- Closes the top of a steel control cabinet, and is what the cabinet is lifted by.
- The walls below are 2 mm sheet. They measure 600 mm wide and 431 mm deep outside, with rear corners rounded to 5 mm and square front ends.
- A 2 mm front frame lies against the roof's front edge.
- Two bought M10 lifting eyes with nuts are to be used. The nuts, 16 mm across, are put on from inside.
- The complete cabinet weighs 85 kg, centred near its middle, and is lifted by a straight upward pull.
- Dust and splashing water must stay out (IP54).
- 300 a year.

A flat sheet does it: laser cut to the walls' outline, 600 × 431 mm with the same 5 mm rear corners, so that one weld runs round the edge and seals it. S235 matches the walls.

Two eyes balance the load only if the line between them passes over its centre. They therefore sit in opposite corners, 270 mm and 146 mm from the middle, in 11 mm holes. These leave 0.5 mm round each eye's thread, and bare metal under its collar doesn't keep water out, so a dry eye would miss IP54 there. Each eye is therefore set on liquid gasket under its collar before the nut is tightened. One that is turned or taken out later needs fresh gasket.

In its corner each eye is 30 mm from a side wall, which keeps the lever short. Half the weight is 417 N. On a 29 mm lever it bends the sheet with 12 N m. If a strip 76 mm wide carries this at 3 mm thickness, the stress is about 106 MPa. At the walls' 2 mm it would be about 240 MPa, which leaves no margin to the yield of S235, so the roof is 3 mm.

CAD program (build123d, mm):

```python
"""Cabinet roof, in the whole machine's coordinates: z is up, the front faces -y, and the middle of its top lies at (1060, -135.5, 1358)."""

import math
from typing import NamedTuple
from build123d import *

X, Y, Z = Vector(1, 0, 0), Vector(0, 1, 0), Vector(0, 0, 1)
CUT = Mode.SUBTRACT
PITCH = {3: 0.5, 4: 0.7, 5: 0.8, 6: 1.0, 8: 1.25, 10: 1.5, 12: 1.75, 14: 2.0, 16: 2.0}  # ISO 261
CLEAR = {3: 3.4, 4: 4.5, 5: 5.5, 6: 6.6, 8: 9, 10: 11, 12: 13.5, 14: 15.5, 16: 18}  # ISO 273 medium, but for M16, which has 17.5 there
DRILL_POINT = 140


class Holes(NamedTuple):
    """Like holes that start at points on a face; out points away from the metal. sink: a counterbore (d, depth)."""
    at: list
    out: Vector
    d: float
    depth: float
    tap: bool = False
    blind: bool = False
    sink: tuple = ()

    def shifted(self, by, **changes):
        return self._replace(at=[p + self.out * by for p in self.at], **changes)

    def clearance(self, thickness, sink=()):
        """The holes for the same screws in a piece that lies on this face."""
        return self.shifted(thickness, d=CLEAR[self.d], depth=thickness, tap=False, blind=False, sink=sink)

    def tapping(self, d, depth, blind=True):
        """The threads for the same screws in the piece under this one."""
        return self.shifted(-self.depth, d=d, depth=depth, tap=True, blind=blind, sink=())

    def moved(self, place):
        return self._replace(at=[point(place, p) for p in self.at], out=way(place, self.out))


def point(place, p):
    return (place * Pos(Vector(p))).position


def way(place, v):
    return point(place, v) - place.position


def aim(at, out, across=None):
    """A place whose z points along out."""
    return Plane(Vector(at), x_dir=across or (Y if abs(out.X) > 0.9 else X - out * out.X), z_dir=out).location


CABINET_X = (760, 1360)
CABINET_Y = (-351, 80)
CABINET_Z = (604, 1358)
CABINET_T = 2
FLOOR_T = 3
CABINET_MIDDLE = Vector(sum(CABINET_X) / 2, sum(CABINET_Y) / 2)
EYES = (-270, 146)
ROOF_EYES = Holes([CABINET_MIDDLE + Vector(EYES) * s + Z * CABINET_Z[1] for s in (1, -1)], Z, CLEAR[10], FLOOR_T)  # the eyes' collars are set on liquid gasket


def corner_edges(corners):
    """Lines and arcs round a polygon of (x, y, corner radius)."""
    points, turns = [Vector(c[0], c[1]) for c in corners], []
    for k, (p, c) in enumerate(zip(points, corners)):
        a, b = (points[k - 1] - p).normalized(), (points[(k + 1) % len(points)] - p).normalized()
        half = math.radians(a.get_angle(b)) / 2
        leg = c[2] / math.tan(half)
        turns.append((p + a * leg, p + (a + b).normalized() * (c[2] / math.sin(half) - c[2]), p + b * leg) if c[2] else (p, p, p))
    for (a, m, b), following in zip(turns, turns[1:] + turns[:1]):
        if (a - b).length > 1e-6:
            yield Edge.make_three_point_arc(a, m, b)
        if (following[0] - b).length > 1e-6:
            yield Edge.make_line(b, following[0])


def upright(wire):
    face = Face(wire)
    return face if face.normal_at().Z > 0 else -face


def outline(corners):
    return upright(Wire(list(corner_edges(corners))))


def spun(profile):
    """A solid about z from (radius, z) points."""
    points = [p for p, q in zip(profile, [*profile[1:], profile[0]]) if math.dist(p, q) > 1e-6]
    return Solid.revolve(Face(Wire.make_polygon([(r, 0, z) for r, z in points])), 360, Axis.Z)


def drill(*groups):
    """Cuts holes. Threads stand at their major diameter, and a blind one has three pitches of core hole under it."""
    for h in groups:
        r, core, deep = h.d / 2, (h.d - PITCH[h.d]) / 2 if h.tap else h.d / 2, h.depth + (3 * PITCH[h.d] if h.tap else 0)
        foot = [(r, -h.depth), (core, -h.depth), (core, -deep), (0, -deep - core / math.tan(math.radians(DRILL_POINT / 2)))] if h.blind else [(r, -h.depth - 1),
                                                                                                                                              (0, -h.depth - 1)]
        mouth = [(h.sink[0] / 2, 0.5), (h.sink[0] / 2, -h.sink[1]), (r, -h.sink[1])] if h.sink else [(r, 0.5)]
        tool = spun([(0, 0.5), *mouth, *foot])
        add([aim(p, h.out) * tool for p in h.at], mode=CUT)


SHELL_Z = (CABINET_Z[0] + FLOOR_T, CABINET_Z[1] - FLOOR_T)


def cabinet_plan():
    (left, right), (front, back), r = CABINET_X, CABINET_Y, 2.5 * CABINET_T
    return outline([(left, front, 0), (right, front, 0), (right, back, r), (left, back, r)])


with BuildPart() as roof:
    extrude(Pos(0, 0, SHELL_Z[1]) * cabinet_plan(), FLOOR_T)
    drill(ROOF_EYES)

result = roof.part
```
